Design the low wall behind a cow's hind legs in a milking stall. The datum is the top of a floor tube, midway between two posts. The posts are 80 mm square in stainless steel, with 540 mm clear between them, and the tube under you is 80 mm wide and flush with them. The wall should reach about 550 mm up, to her hocks, and lie flush with the posts' outer faces to leave her the room. A round rail of 33.7 mm will be fixed along your upper edge, and must stay within the posts' depth. She may lean on the wall with 2,000 N, spread over it. Manure and daily washing. Yearly need: 1,000.

Between two posts and a tube the wall is held all round once the rail is on, so thin sheet is enough. I take 304 stainless, 2 mm, laser-cut and folded, 540 mm long to fill the bay. Spread over the panel, 2,000 N gives about 140 N/mm² for a flat sheet held at four edges, below the yield of 304. A single hard kick may still dent it.

A 35 mm flange at the foot lies on the tube and gives a long weld there. The face rises 530 mm, then a lip leans 35 mm into the stall and 20 mm up. That stiffens the top and carries the rail inside the posts' depth, with the cut edge behind it.

The part in CadQuery (millimetres):

```python
"""Rear plate. The origin is on top of the tube, midway between the posts and level with their outer faces; the stall is toward -x."""

import math
import cadquery as cq

SHEET_T = 2
TUBE = 80
HALF = TUBE / 2
TAIL_BARN_Y = 660
REAR_PLATE_H = 610
REAR_LIP = (-35, 20)
REAR_BAY = (TUBE, TAIL_BARN_Y - HALF)

length = REAR_BAY[1] - REAR_BAY[0]
bend_radius = SHEET_T
outer_radius = bend_radius + SHEET_T

top = REAR_PLATE_H - TUBE
slope = math.atan2(REAR_LIP[1], -REAR_LIP[0])
across = (math.sin(slope), math.cos(slope))  # square to the lip, outward
tip = (REAR_LIP[0], top + REAR_LIP[1])

# centre of the upper bend
bend_x = -outer_radius
bend_z = top - outer_radius * math.tan((math.pi / 2 - slope) / 2)

# Sheet folded to one section
result = (
    cq.Workplane("XZ", origin=(0, length / 2, 0))
    .moveTo(-35, 0)
    .lineTo(-outer_radius, 0)
    .tangentArcPoint((0, outer_radius), relative=False)
    .lineTo(0, bend_z)
    .tangentArcPoint(
        (bend_x + outer_radius * across[0], bend_z + outer_radius * across[1]), relative=False
    )
    .lineTo(*tip)
    .lineTo(tip[0] - SHEET_T * across[0], tip[1] - SHEET_T * across[1])
    .lineTo(bend_x + bend_radius * across[0], bend_z + bend_radius * across[1])
    .tangentArcPoint((-SHEET_T, bend_z), relative=False)
    .lineTo(-SHEET_T, outer_radius)
    .tangentArcPoint((-outer_radius, SHEET_T), relative=False)
    .lineTo(-35, SHEET_T)
    .close()
    .extrude(length)
)
```
